Each end of a permanent-magnet rotor needs a plate that closes the core and gives a place to correct balance. That makes 3,000 plates a year.

The plate presses on a steel shaft seat of 32.06 h6 and must stay tight from 20 to 130 °C. One face lies against the core, 63 mm across, and within 0.2 mm of the ends of magnets that reach 70 mm across. A glass band is wound over the magnets and runs 3 mm onto the plate's rim. Allow no more than 8 mm along the shaft.

The finished rotor turns at up to 6000 rpm and is balanced in two planes, one at each end, to 25 g mm. Corrections must be possible at any angle, in small steps, and be reversible. The plate must not draw flux from the magnets.

Steel beside the magnet ends would short part of their flux, so the plate is brass C360, which also turns and taps cleanly. It is turned from hollow bar, 70 mm across to carry the band level with the magnets, and 6 mm thick.

The bore is 32 JS7, between 0.03 and 0.07 mm tight on the seat. Brass outgrows steel by about 8 millionths a kelvin, which is 0.028 mm on 32 mm after 110 K. The slackest pair therefore just stays tight at 130 °C.

For balancing, twelve M6 threads go right through on a 52 mm circle, one every 30 degrees. A set screw 6 mm long lies within the plate and corrects about 22 g mm. Screws can be combined, moved or taken out again, which drilled metal cannot. The edges of bore and rim have 0.5 mm chamfers, to start the press fit and to spare the band.

The part in OpenSCAD (millimetres):

```openscad
// End plate. One of the two balancing planes: a set screw in its ring of threads corrects 22 g mm.

$fn = 96;

LEAD_IN = 0.5;
MAGNET_D = 70;
CORE_SEAT_D = 32;
BALANCE_CIRCLE = 52;
BALANCE_HOLES = 12;
BALANCE_THREAD = 6;
END_PLATE_T = 6;
eps = 0.01;

module ring(outer_r, inner_r, height, chamfer) {
    rotate_extrude()
        polygon([
            [inner_r + chamfer, 0],
            [outer_r - chamfer, 0],
            [outer_r, chamfer],
            [outer_r, height - chamfer],
            [outer_r - chamfer, height],
            [inner_r + chamfer, height],
            [inner_r, height - chamfer],
            [inner_r, chamfer]
        ]);
}

module balance_places() {
    for (k = [0 : BALANCE_HOLES - 1])
        rotate([0, 0, k * 360 / BALANCE_HOLES])
            translate([BALANCE_CIRCLE / 2, 0, 0])
                children();
}

module plate() {
    difference() {
        ring(MAGNET_D / 2, CORE_SEAT_D / 2, END_PLATE_T, LEAD_IN);
        balance_places()
            translate([0, 0, -eps])
                cylinder(d = BALANCE_THREAD, h = END_PLATE_T + 2 * eps);
    }
}

plate();
```
